Two drive wheels and a front caster must share the floor under a robot's body. Design the part that joins them and rocks.

Datum: floor under the robot's centre, y rearward, z up. It swings on two spherical bearings, 19 mm outside and 6 wide, at x ±109.6, y −60, z 64. Each wheel's axle, 16 mm with flats 14 apart, enters at y 0, z 70; its collar seats at x ±112, with an M16 nut inboard. The caster's plate seats up against z 84 with M5 screws at (±27.5, −132 ±22).

The body's plate has its underside at z 84. Its edges at y −96 and −20 must stop the swing with the wheels 4.5° down and 4° up. Two 12 mm buffers hang from it to z 76 at (±109.6, −85), 0.5 mm clear at rest.

Each wheel, centred at x ±150, brings 150 N in bumps and 5 N m of motor torque. 3,000 a year, indoors.

The wheels sit 40 mm outboard of the bearings, so a bump twists each side with 150 N × 40 mm = 6 N m. Spherical bearings can't resist that twist. Both sides therefore have to be one piece with a stiff web between them.

I use a single 4.76 mm S235 plate, laser-cut and bent into a U with its arms hanging down. The web lies at z 84 to 88.8, starts 6 mm ahead of the body plate's edge and narrows toward the nose. The caster bolts under it, into threads tapped in the plate.

The arms' top edges are cut to meet the body plate at 4.5° and 4°, so the stops cost nothing, and a flat land lies under each buffer. The axle holes are 14.2 mm across their flats and take the motor's torque. The bearing seats are reamed to 18.97 mm for a press fit. The steel is zinc plated with the seats masked.

The model, in CadQuery:

```python
"""Rocker. Carries the wheels behind its pivot and the front caster ahead of it."""

import math

import cadquery as cq

SIDES = (-1, 1)


def grid(x, y):
    return [(i * x, k * y) for i in SIDES for k in SIDES]


WHEEL_D = 140
AXLE_Z = WHEEL_D / 2
AXLE_D = 16
AXLE_FLATS = 14
AXLE_PLAY = 0.1
CASTER_Y = 132
CASTER_HOLES = grid(27.5, 22)
ROCKER_T, ROCKER_R, ROCKER_X, ROCKER_EYE_R, PIVOT_EYE_R = 4.76, 4.8, 112, 15, 17
WEB_REAR, WEB_BEND_END, WEB_FRONT, FLANGE_Z = -102, -136, -162, 58
PIVOT_Y, PIVOT_Z, WHEELS_UP, WHEELS_DOWN = -60, 64, 4, 4.5  # degrees: the wheels keep the floor at a sill of 10 and at both ends of a 1:12 ramp
PIVOT_D = 19
PIVOT_SEAT = PIVOT_D - 0.03
BUFFER_Y = -85
BUFFER_D = 12
BUFFER_H = 8
BUFFER_GAP = 0.5
LOWER_Z = 84
BAY_Y = 20
NOSE_CUT_Y = -96

FRONT_CASTER_HOLES = [(x, y - CASTER_Y) for x, y in CASTER_HOLES]
ARM_IN = ROCKER_X - ROCKER_T


def arm_plane(y=0, z=0):
    return cq.Workplane("YZ", origin=(-ROCKER_X, y, z))


def keyed_hole(d, flat, play):
    """A sliding fit on a shaft with two flats."""
    flats = arm_plane(0, AXLE_Z).rect(2 * d, 2 * (flat + play)).extrude(ROCKER_T)
    return arm_plane(0, AXLE_Z).circle(d / 2 + play).extrude(ROCKER_T).intersect(flats)


def stop_on_arm(edge_y, degrees):
    """The spot (y, z) of the rocker's arm that meets an edge of the lower plate when it has swung so far."""
    y, z = edge_y - PIVOT_Y, LOWER_Z - PIVOT_Z
    c, s = math.cos(math.radians(degrees)), math.sin(math.radians(degrees))
    return PIVOT_Y + y * c + z * s, PIVOT_Z - y * s + z * c


nose_stop = [stop_on_arm(NOSE_CUT_Y + along, -WHEELS_DOWN) for along in (0, 3)]
land = [(BUFFER_Y + s * (BUFFER_D / 2 + 2.5), LOWER_Z - BUFFER_H - BUFFER_GAP) for s in SIDES]
top = [(WEB_REAR, LOWER_Z - ROCKER_R), *nose_stop, *land, (PIVOT_Y, PIVOT_Z + PIVOT_EYE_R), stop_on_arm(-BAY_Y, WHEELS_UP), (0, AXLE_Z + ROCKER_EYE_R)]
arm = (
    arm_plane()
    .polyline([(WEB_REAR, FLANGE_Z), (PIVOT_Y, PIVOT_Z - PIVOT_EYE_R), (0, AXLE_Z - ROCKER_EYE_R), *top[::-1]])
    .close()
    .extrude(ROCKER_T)
    .edges(cq.selectors.NearestToPointSelector((-ROCKER_X + ROCKER_T / 2, *land[0])))
    .fillet(2)
    .union(arm_plane(0, AXLE_Z).circle(ROCKER_EYE_R).extrude(ROCKER_T))
    .cut(keyed_hole(AXLE_D, AXLE_FLATS / 2, AXLE_PLAY))
    .cut(arm_plane(PIVOT_Y, PIVOT_Z).circle(PIVOT_SEAT / 2).extrude(ROCKER_T))
)

web = (
    cq.Workplane("XZ", origin=(0, WEB_REAR, 0))
    .polyline([
        (-ARM_IN, FLANGE_Z), (-ARM_IN, LOWER_Z), (ARM_IN, LOWER_Z), (ARM_IN, FLANGE_Z),
        (ROCKER_X, FLANGE_Z), (ROCKER_X, LOWER_Z + ROCKER_T), (-ROCKER_X, LOWER_Z + ROCKER_T), (-ROCKER_X, FLANGE_Z),
    ])
    .close()
    .extrude(WEB_REAR - WEB_BEND_END)
    .edges("|Y and >>Z[-2]")
    .fillet(ROCKER_R)
    .edges("|Y and >Z")
    .fillet(ROCKER_R + ROCKER_T)
)
nose = (
    cq.Workplane("XY", origin=(0, 0, LOWER_Z))
    .polyline([(92, WEB_BEND_END), (-92, WEB_BEND_END), (-40, WEB_FRONT), (40, WEB_FRONT)])
    .close()
    .extrude(ROCKER_T)
    .edges("|Z and <Y")
    .fillet(10)
)
rocker = (
    web.union(nose)
    .union(arm)
    .union(arm.translate((ROCKER_X + ARM_IN, 0, 0)))
    .faces(">Z")
    .workplane(origin=(0, 0, 0))
    .pushPoints(FRONT_CASTER_HOLES)
    .hole(5)
)

result = rocker
```
